One part must close both rings of a file together. Datum in mm: cover z = 0, hinge axis y = 0 at z = 3.3, mid-length x = 0.

It turns in two 4.2 mm bores, from x = ±26.4 to ±32.4, which are sheet tabs curled round it at assembly. Shut, it meets two fixed posts at x = ±40. Their tips are at y = 33.8, z = 67, pointing up and back at 45°. Each ends in a 1.5 mm peg, 2.2 mm tapering to 1.4 mm, on a 90° cone that widens to 4 mm.

At y = 16.5 a roller, grooved to 2.8 mm radius, presses down at z = 6 with up to 70 N, and a spring pushes up with 30 N. The part swings back 14° to open. Sheets fill the space beyond y = 27 up to z = 56, and must slide round the rings. Stay below z = 84. Indoor use, 1,000,000 a year.

A single 4 mm C10C wire makes both arches and the crank between them, so the rings cannot get out of step. It is wire formed and nickel plated.

From each post the wire rounds a 22 mm crown, comes down behind the sheets to the hinge, and turns in to the crank at y = 16.5. The six bends at the hinge and crank have a 6 mm radius. The highest point is z = 76. A net 40 N at the middle of the crank, between bores 58.8 mm apart, gives 588 Nmm, or 94 MPa.

Each end is drilled 2.5 mm, with a 90° countersink to 3.5 mm. The countersink seats on the post's cone, and the bore clears the peg.

Formed to its shut shape, the wire would rest on the posts without pressing on them. So each cup is formed 2.5 mm further forward on its arc about the hinge, which is 2° at a radius of 71.5 mm. The model shows the wire free, with its cups just resting on the posts, so there the 2° appear as a crank 0.58 mm higher than it sits shut. The roller presses it down, and the net 40 N on the crank then puts 40 × 16.5 / 71.5 = 9 N on the two posts together. On opening, the wire first relaxes by those 2°, so a 14° swing of the crank takes the cups back 12°, or 15 mm.

Small ears are pinched up just outside the bores once the cups are on the posts. They leave 0.15 mm of end play each way, so the cups keep finding the pegs.

The model, in CadQuery:

```python
"""Arch wire. Drawn free, as it is formed, with its cups resting on the posts. Shut, the roller presses the crank down to CRANK_Z. The ears are pinched up once the cups are on the posts."""

from math import cos, radians, sin, tan
import cadquery as cq

PITCH = 80  # ISO 838: 6 mm holes, 80 apart, 12 from the paper's edge
WIRE, WIRE_BEND = 4, 6
BASE_T = 1.2
POST_Y = 39
TAB_X = 29.4
TAB_W = 6
CURL_R = WIRE / 2 + 0.1
HINGE_Z = BASE_T + CURL_R
POST_STRAIGHT, POST_R, POST_TURN, POST_END = 58.5, 8, 45, 4
PEG_D = 2.2
PEG_L = 1.5
CUP_D, CUP_DRILL, CUP_DEPTH = 3.5, 2.5, 2.6
ARCH_R, ARCH_LEAN, ARCH_LEG = 22, 10, 25
ARCH_PRELOAD = 2.5  # each cup is formed this far ahead on its arc about the hinge, so the shut wire stays sprung
CRANK_X, CRANK_Y, CRANK_Z, CRANK_TURN = 22, 16.5, 4, 80
EAR_L, EAR_T, EAR_H, END_PLAY = 1.4, 1.6, 1, 0.15  # pinched up outside each curl, to keep the cups in line with the posts
TIP_WAY = cq.Vector(0, -sin(radians(POST_TURN)), cos(radians(POST_TURN)))
KNEE = cq.Vector(0, POST_Y, POST_STRAIGHT + POST_R * tan(radians(POST_TURN / 2)))
POST_TIP = KNEE + TIP_WAY * (KNEE.z - POST_STRAIGHT + POST_END)
MOUTH = POST_TIP - TIP_WAY * (PEG_L + (CUP_D - PEG_D) / 2)  # the cup is seated on the post's cone
HINGE = cq.Vector(0, 0, HINGE_Z)
CRANK_RISE = ARCH_PRELOAD * CRANK_Y / (MOUTH - HINGE).Length  # the same turn at the crank, with the cups on the posts
LEG = HINGE + cq.Vector(0, -sin(radians(ARCH_LEAN)), cos(radians(ARCH_LEAN))) * ARCH_LEG
APEX = cq.Vector(0, LEG.y, MOUTH.z + (MOUTH.y - LEG.y) / tan(radians(POST_TURN)))
ARCH_HALF = [*[point + cq.Vector(PITCH / 2, 0, 0) for point in (MOUTH, APEX, LEG, HINGE)], HINGE + cq.Vector(CRANK_X, 0, 0),
             cq.Vector(CRANK_X - CRANK_Y / tan(radians(CRANK_TURN)), CRANK_Y, CRANK_Z + CRANK_RISE)]
ARCH_LINE = ARCH_HALF + [cq.Vector(-p.x, p.y, p.z) for p in ARCH_HALF[::-1]], [ARCH_R, ARCH_R, *[WIRE_BEND] * 6, ARCH_R, ARCH_R]


def bent_wire(line, diameter):
    corners, radii = line
    edges = []
    start = corners[0]
    for before, corner, after, radius in zip(corners, corners[1:], corners[2:], radii):
        back = (before - corner).normalized()
        ahead = (after - corner).normalized()
        half = back.getAngle(ahead) / 2
        reach = radius / tan(half)
        bend_start = corner + back * reach
        bend_middle = corner + (back + ahead).normalized() * (radius / sin(half) - radius)
        bend_end = corner + ahead * reach
        edges.append(cq.Edge.makeLine(start, bend_start))
        edges.append(cq.Edge.makeThreePointArc(bend_start, bend_middle, bend_end))
        start = bend_end
    edges.append(cq.Edge.makeLine(start, corners[-1]))
    path = cq.Wire.assembleEdges(edges)
    return (
        cq.Workplane(cq.Plane(origin=corners[0], normal=corners[1] - corners[0]))
        .circle(diameter / 2)
        .sweep(path, transition="transformed")
    )


ears = True

arch = bent_wire(ARCH_LINE, WIRE)

# countersunk cup with a drill point, along the post's tip
cup = (
    cq.Workplane("XZ")
    .polyline([
        (0, 0),
        (CUP_D / 2, 0),
        (CUP_DRILL / 2, (CUP_D - CUP_DRILL) / 2),
        (CUP_DRILL / 2, CUP_DEPTH),
        (0, CUP_DEPTH + 0.3 * CUP_DRILL),
    ])
    .close()
    .revolve(360, (0, 0, 0), (0, 1, 0))
    .rotate((0, 0, 0), (1, 0, 0), POST_TURN)
)
for x in (-PITCH / 2, PITCH / 2):
    arch = arch.cut(cup.translate(MOUTH + cq.Vector(x, 0, 0)))

if ears:
    ear_x = TAB_X + END_PLAY + (TAB_W + EAR_L) / 2
    arch = arch.union(
        cq.Workplane("XY", origin=(0, 0, HINGE_Z))
        .pushPoints([(-ear_x, 0), (ear_x, 0)])
        .rect(EAR_L, EAR_T)
        .extrude(WIRE / 2 + EAR_H)
    )

result = arch
```
